A robot's shoulder drive must stand 20.5 mm clear of the plate that carries it. Design the piece between them.

Measured from the drive's mounting face, along its axis:
- the drive's motor can, 40.5 mm across, runs back 15.3 mm into the gap; behind it the brake and circuit board, up to 32 mm across, go on through the plate;
- the drive has four M3 threads on a 48 mm circle; the plate, at 20.5 mm, has matching 3.4 mm holes, and the screws come from behind it;
- the shell around leaves 65 mm across.

The arm, stretched out with its load, puts up to 18 N m of bending through the joint, in any direction as the arm turns. The two faces must stay parallel, since any tilt is magnified at the hand. Two drives per robot, 100 robots a year: 200 pieces.

Four loose pillars would fill the gap too, but they would have to match in length and would bear on small spots. One ring gives two broad faces, turned parallel from 6061 bar to 20.5 mm.

Its bore is 40.6 mm, so it centres on the motor can with 0.05 mm to spare all round. The outside is 56 mm, well within the shell, and puts metal on both sides of the screw circle: 2.3 mm outside the holes and 2 mm inside.

The four 3.4 mm holes run straight through, and the long M3 screws clamp plate, ring and drive as one stack. If the joint heels over the ring's edge, the farthest screw takes about 220 N in the worst direction, which its preload covers. The turned edges have a 0.3 mm chamfer, so no burr there holds the faces apart.

The part in FreeCAD (millimetres):

```python
"""Shoulder spacer."""

import math

import FreeCAD as App
import Part
from FreeCAD import Vector

CLEAR = {2: 2.4, 2.5: 2.9, 3: 3.4, 4: 4.5, 5: 5.5, 6: 6.6}
LEAD = 0.3
CAN_D = 40.5
MOUNT_PCD = 48
RING_D = 56
SPACER_L = 20.5


def ring_of(pcd, count=4, start=45):
    return [(pcd / 2 * math.cos(a), pcd / 2 * math.sin(a)) for a in (math.radians(start + 360 * k / count) for k in range(count))]


def turned(profile):
    """A turned part from its half section (radius, z); a third number is the corner's chamfer."""
    points = [Vector(r, 0, z) for r, z in chamfered(profile)]
    face = Part.Face(Part.makePolygon(points + points[:1]))
    return face.revolve(Vector(0, 0, 0), Vector(0, 0, 1), 360)


def chamfered(profile):
    points = []
    for before, (r, z, *size), after in zip(profile[-1:] + profile[:-1], profile, profile[1:] + profile[:1]):
        for other in (before, after) if size else ():
            length = math.dist((r, z), other[:2])
            points.append((r + (other[0] - r) * size[0] / length, z + (other[1] - z) * size[0] / length))
        points += [] if size else [(r, z)]
    return points


SPACER_PROFILE = [(CAN_D / 2 + 0.05, 0, LEAD), (RING_D / 2, 0, LEAD), (RING_D / 2, SPACER_L, LEAD), (CAN_D / 2 + 0.05, SPACER_L, LEAD)]
SPACER_HOLES = [Part.makeCylinder(CLEAR[3] / 2, SPACER_L, Vector(x, y, 0)) for x, y in ring_of(MOUNT_PCD)]

spacer = turned(SPACER_PROFILE).cut(SPACER_HOLES)

result = spacer
Part.show(result)
```
